A pipetting channel grips its disposable tip by flattening a rubber ring until it swells into the tip. This part presses on the ring. Heights are from the tip's inner shoulder.

- Ring: free size 3.6 mm inside and 6.5 mm outside. Its top must be held at 3.0 mm when squeezed, with 45 N.
- A fixed pipette tube of 3.6 mm runs up through the middle and must not be rubbed.
- Tip: 6.6 mm bore, rim at 6 mm.
- An ejector with a 6.1 mm bore slides round the part, between heights of 1 and 30 mm.
- A driving arm, 6 mm thick with a 6.33 mm hole, grips it from 34 to 40 mm. The drive's axis lies 13 mm to one side.
- Guide: a reamed 6.53 mm bore, open from 48.4 to 83 mm.
- Stroke: 8.4 mm upward to release the ring.
- Damp air and ethanol vapour; no grease near the tip.
- 600 a year.

The off-centre drive decides the length. 45 N at 13 mm tips the sleeve with 585 N·mm, so it needs a long guide. It runs up to 74 mm, which leaves 25.6 mm in the bore while squeezing: about 23 N at each end. The stroke allows little more: raised by 8.4 mm, a sleeve up to 75 mm would reach 83.4 mm and strike the bore's end 0.4 mm before the stroke is complete. This one reaches 82.4 mm and stops 0.6 mm short of it.

Three outside diameters follow from the neighbours. It is 6.0 mm where it enters the tip and ejector, 6.35 mm where the arm is pressed on, and 6.5 mm in the guide, with 0.03 mm of play. Each step is larger than the one below, so the arm goes on from the lower end.

The 4 mm bore stays 0.2 mm clear of the tube all round. The thinnest wall is 1 mm, stressed to 45 / 15.7 = 2.9 MPa. Just above the arm the 585 N·mm bends the sleeve to about 25 MPa. The arm's press fit loads the bore far more, to an estimated 230 MPa in compression, which is close to the yield of annealed 304.

It starts as sawn stainless 304 tube, is ground outside and passivated.

The part in build123d (millimetres):

```python
"""Squeeze sleeve."""

from build123d import *

X, Y, Z = Vector(1, 0, 0), Vector(0, 1, 0), Vector(0, 0, 1)
CUT = Mode.SUBTRACT
SLEEVE_D = 6
SLEEVE_BORE = 4
SLEEVE_SEAT = 6.35
GUIDE_D = 6.5
SLEEVE_TOP = 74  # stays 0.6 short of the bore's end when raised
RING_Z = (1.8, 3)
YOKE_Z = 34
YOKE_T = 6


def facing(at, way, across=None):
    return Plane(origin=at, z_dir=way, x_dir=across or (Y if abs(way.X) > 0.9 else X)).location


def rods(points, way, d, length, mode=Mode.ADD):
    with Locations([facing(p, way) for p in points]):
        Cylinder(d / 2, length, align=(Align.CENTER, Align.CENTER, Align.MIN), mode=mode)


def holes(points, way, d, depth):
    rods(points, way, d, depth, CUT)


def turned(*steps, bore=0):
    """Diameters along z, each as (d, from, to)."""
    for d, start, end in steps:
        rods([Z * start], Z, d, end - start)
    if bore:
        holes([Z * -1000], Z, bore, 2000)


with BuildPart() as p:
    seat = YOKE_Z + YOKE_T
    turned((SLEEVE_D, RING_Z[1], YOKE_Z), (SLEEVE_SEAT, YOKE_Z, seat), (GUIDE_D, seat, SLEEVE_TOP), bore=SLEEVE_BORE)

result = p.part
```
